Please design the roof over the engine bay of a driverless field machine. Measure from the middle of the bay's front edge: x rearward, y toward the machine's centre.

- The bay is 1,625 mm long and 700 wide, between fixed covers at front and rear. Doors close the sides up to 39 mm below the roof's top.
- Frame rails run along both sides, 348 mm from the middle. Each has M6 threads at x = 92.5, 572.5, 1,052.5 and 1,532.5, 27 mm below the roof's top.
- Air intake, 70 mm pipe, at (110, 205); exhaust, 60 mm, at (555, 215). Both sway 41 mm with the engine.
- Flexible boots seal them: flange 210 mm, four 4 mm rivets on a 196 circle.
- Oil filler neck, 60 mm, at (1,128, 84). Its 90 mm cap ends 3 mm above the roof.

It must shed rain and come off for engine work. 50 a year.

It comes off for engine work, so the roof is one light sheet: DC01, 2 mm, laser-cut, folded and powder-coated. Two folds turn down skirts 37 mm deep. They stiffen the long edges, carry rain past the rails and end 2 mm above the doors.

At 1,623 mm long it leaves 1 mm at each end. Eight 6.6 mm holes in the skirts take the M6 screws from the side, so no screw hole faces the rain.

The swaying pipes set the large holes. The intake sweeps 70 + 2 × 41 = 152 mm; 180 leaves 14 mm all round, and the exhaust has more. The boots' rivet holes are 4.1 mm. Folding at a 10 mm inside radius keeps the top flat to 338 mm from the middle, and the exhaust boot's flange ends at 320.

The filler neck passes through a 70 mm hole, 5 mm clear. Water that runs along the flat top would get in through that gap, so a rubber grommet for a 70 mm hole and a 60 mm neck closes it. Its lip is at most 2 mm high, which leaves at least 1 mm under the cap. It is of NBR, as oil gets spilt there, and lifts off with the roof once the cap is unscrewed. The top has no other opening: even a slot of 200 × 8 mm would let rain in, and none of the parts above needs one. The gaps at the roof's two ends run across the whole top, and water would run in there too. Both are therefore filled with elastic sealant, which is cut through before the roof is lifted and renewed afterwards. With boots, grommet and sealant in place, no opening in the top is left for rain.

The part in CadQuery (millimetres):

```python
"""Left roof. x counts from 355 ahead of the bay's front edge, y is as in the brief, and the roof's top lies at z = 830."""

import math
import cadquery as cq

CLEAR = {3: 3.4, 5: 5.5, 6: 6.6, 8: 9, 10: 11, 12: 13.5, 16: 17.5, 20: 22}  # clearance holes, ISO 273
RIVET_HOLE = 4.1
MODULE_W = 700
COVER_H = 830
SKIN = 2
COVER_BEND = 10
SEAM = 1
DOOR_FROM = 355
DOOR_TO = 1980
DOOR_TOP = 792
DOOR_X, DOOR_L = (DOOR_FROM + DOOR_TO) / 2, DOOR_TO - DOOR_FROM - 2 * SEAM
ROOF_SCREWS_X, ROOF_SCREW_Z = (-720, -240, 240, 720), 803
INTAKE, EXHAUST, FILLER = (465, 205), (910, 215), (1483, 84)
STACK_WAY = 180
BOOT_RIVETS_PCD = 196
NECK_D = 60


def polar(r, angle, centre=(0, 0)):
    return centre[0] + r * math.cos(math.radians(angle)), centre[1] + r * math.sin(math.radians(angle))


def boot_rivets(centre):
    return [polar(BOOT_RIVETS_PCD / 2, 45 + 90 * k, centre) for k in range(4)]


def block(width, top, r):
    """A block as long as the roof, from its lower edge up to top, with its two long upper edges rounded."""
    bottom = DOOR_TOP + SEAM
    return (
        cq.Workplane("XY", origin=(DOOR_X, 0, bottom))
        .box(DOOR_L, width, top - bottom, centered=(True, True, False))
        .edges("|X and >Z")
        .fillet(r)
    )


screw_holes = (
    cq.Workplane("XZ")
    .pushPoints([(DOOR_X + x, ROOF_SCREW_Z) for x in ROOF_SCREWS_X])
    .circle(CLEAR[6] / 2)
    .extrude(MODULE_W, both=True)
)

roof = (
    block(MODULE_W, COVER_H, COVER_BEND + SKIN)
    .cut(block(MODULE_W - 2 * SKIN, COVER_H - SKIN, COVER_BEND))
    .cut(screw_holes)
)

roof = (
    roof.copyWorkplane(cq.Workplane("XY", origin=(0, 0, COVER_H)))
    .pushPoints([INTAKE, EXHAUST])
    .hole(STACK_WAY, SKIN)
    .pushPoints(boot_rivets(INTAKE) + boot_rivets(EXHAUST))
    .hole(RIVET_HOLE, SKIN)
    .pushPoints([FILLER])
    .hole(NECK_D + 10, SKIN)  # a rubber grommet closes it round the neck
)

result = roof
```
